A scroll that orbits at 2 mm radius must not spin. Three small cranks, spaced round it, tie it to a fixed carrier and turn in step with the main shaft at 3,200 rpm.
- Each end runs in a 685 ball bearing, 5 x 11 x 5 mm, with an inner ring 6.9 mm outside. One sits flush in the carrier's front face, the other flush in the scroll's rear face, 7.5 mm ahead.
- The two bearing axes are parallel and 2 mm apart. Behind each bearing is 0.5 mm of free depth.
- The crank must not carry thrust: the scroll's own bearings do.
- Worst load: at a jam the main shaft's 0.5 N m pushes the scroll with 0.5 / 0.002 = 250 N. If the scroll's wall seizes at its outer turn, 40 mm from the centre, 250 × 0.04 = 10 N m tries to spin it. One crank may take that at an arm of 27 mm, 10 / 0.027 = 370 N.
- Room round the carrier-side axis: 7.5 mm radius.
- Light grease, room air.
- 15,000 a year.

The bearings set the size, not the load. Their middles lie 12.5 mm apart; bent over half of that, a pin sees 370 × 6.25 / 12.1 = 190 MPa, where hardened 42CrMo4 yields at some 900 MPa. The bearings fare worse: 370 N is over a 685's static rating of about 280 N, so they must be changed after such a jam.

To stay free of thrust, the pins are 4.98 mm and slide in their 5 mm bearings. The part between them is 7.1 mm long in a 7.5 mm gap, 0.2 mm of float at each end. Necks of 6.5 mm meet only the inner rings if the crank drifts to one side; a larger one could rub on the outer parts.

A 3 mm thick web joins the two axes. Its 11.5 mm diameter just covers the offset neck, 2 + 3.25 = 5.25 mm of 5.75 mm radius.

The crank is turned from 42CrMo4 bar, one pin on the bar's axis and the other in eccentric jaws. It is then hardened and ground to the throw, since a throw that differs from the scroll's orbit would make the cranks bind.

The part in build123d (millimetres):

```python
"""Idler crank.

Z runs forward along the carrier-side axis, from carrier to scroll. Its zero is the pump's scroll joint,
17.5 ahead of the carrier's front face (CARRIER_FRONT) and 10 ahead of the scroll's rear face (PLATE_Z).
"""

from build123d import *

THROW = 2
PLATE_Z = -10
IDLER_BEARING = (5, 11, 5)
NECK_D, NECK_Z, WEB_D, WEB_Z = 6.5, -13.7, 11.5, -16.7
IDLER_PIN, IDLER_FLOAT = IDLER_BEARING[0] - 0.02, 0.2  # the cranks slide in their bearings, and so take no thrust
CARRIER_FRONT = -17.5


def rounds(places, d, start, end, on=Plane.XY, mode=Mode.SUBTRACT):
    """Cuts (or adds) cylinders between two levels of a plane."""
    with Locations(on.offset((start + end) / 2)), Locations(*places):
        Cylinder(d / 2, abs(end - start), mode=mode)


def turned(outline, mode=Mode.ADD):
    with BuildSketch(Plane.XZ) as half:
        Polygon(*[(d / 2, z) for d, z in outline], align=None)
    revolve(half.sketch, Axis.Z, mode=mode)


pin, length, shoulder = IDLER_PIN, IDLER_BEARING[2], CARRIER_FRONT + IDLER_FLOAT
with BuildPart() as crank:
    turned([(0, CARRIER_FRONT - length), (pin, CARRIER_FRONT - length), (pin, shoulder), (NECK_D, shoulder),
            (NECK_D, WEB_Z), (WEB_D, WEB_Z), (WEB_D, NECK_Z), (0, NECK_Z)])
    rounds([(0, THROW)], NECK_D, NECK_Z, PLATE_Z - IDLER_FLOAT, mode=Mode.ADD)
    rounds([(0, THROW)], pin, NECK_Z, PLATE_Z + length, mode=Mode.ADD)
    ends = crank.edges().group_by(Axis.Z)
    chamfer(ends[0] + ends[-1], 0.3)

result = crank.part
```
